- The finger button of an indoor robot's power switch; it works the switch through a window in the rear panel.
- Datum: the window's middle, on the panel's inner face, in mm.
- Window: 7 wide, 4.6 high. The panel is 1.4 thick.
- Switch: its face lies 1.4 inside the datum. The knob is 2 × 2, stands 4 out from that face, and moves 1 to each side of the middle.
- A circuit board's underside lies 2.7 above the middle and reaches almost to the panel.
- The finger pushes with about 2 N. The window should stay covered at both ends of travel.
- It is put on the switch before the board goes into the body, and nothing else may be needed to hold it.
- 50,000 a year.

Trapped between switch and panel, the slider needs no fastening. It is one small ABS moulding: a plate behind the panel and a button through the window.

The button is 4.3 mm square. That leaves 2.7 mm of free way for the switch's 2 mm, so the switch's own stops end the travel, not the window. It stands about 2.2 mm out of the panel for the finger.

The plate is 9.8 mm wide and 1 mm thick. With the button at either end it still overlaps the window's far edge by 0.4 mm. Upward it reaches only 2.5 mm, which clears the circuit board by 0.2 mm; downward there is room for 3.3 mm.

A blind pocket, 2.15 mm square and 3.8 mm deep, takes the knob with 0.15 mm of play and leaves 0.9 mm of plastic over its end.

The part in FreeCAD (millimetres):

```python
"""Slider."""

import math

import FreeCAD as App
import Part
from FreeCAD import Vector

BUTTON = 4.3


def block(xs, ys, zs):
    """A box between two values of each coordinate."""
    return Part.makeBox(*(abs(b - a) for a, b in (xs, ys, zs)), Vector(min(xs), min(ys), min(zs)))


def pad(z, size, length, taper=0):
    """A square rib or pocket that narrows by its taper on its way up; size is measured across."""
    a = size / 2
    b = a - length * math.tan(math.radians(taper))
    # a wedge narrows along y, so it is turned up to z
    wedge = Part.makeWedge(-a, z, -a, -b, -b, a, z + length, a, b, b)
    wedge.rotate(Vector(0, 0, 0), Vector(1, 0, 0), 90)
    return wedge


KNOB = (2, 4)  # the switch's square knob and its length


def make_slider():
    """About the middle of its button, on the rear panel's inner face; z points backward."""
    slider = block((-4.9, 4.9), (-3.3, 2.5), (-1.05, -0.05))
    slider = slider.fuse(pad(-0.05, BUTTON, 1.6))
    slider = slider.fuse(pad(1.55, BUTTON, 2.1, 3))
    slider = slider.cut(pad(-1.05, KNOB[0] + 0.15, 3.8))  # takes the switch's knob
    return slider.removeSplitter()


result = make_slider()
Part.show(result)
```
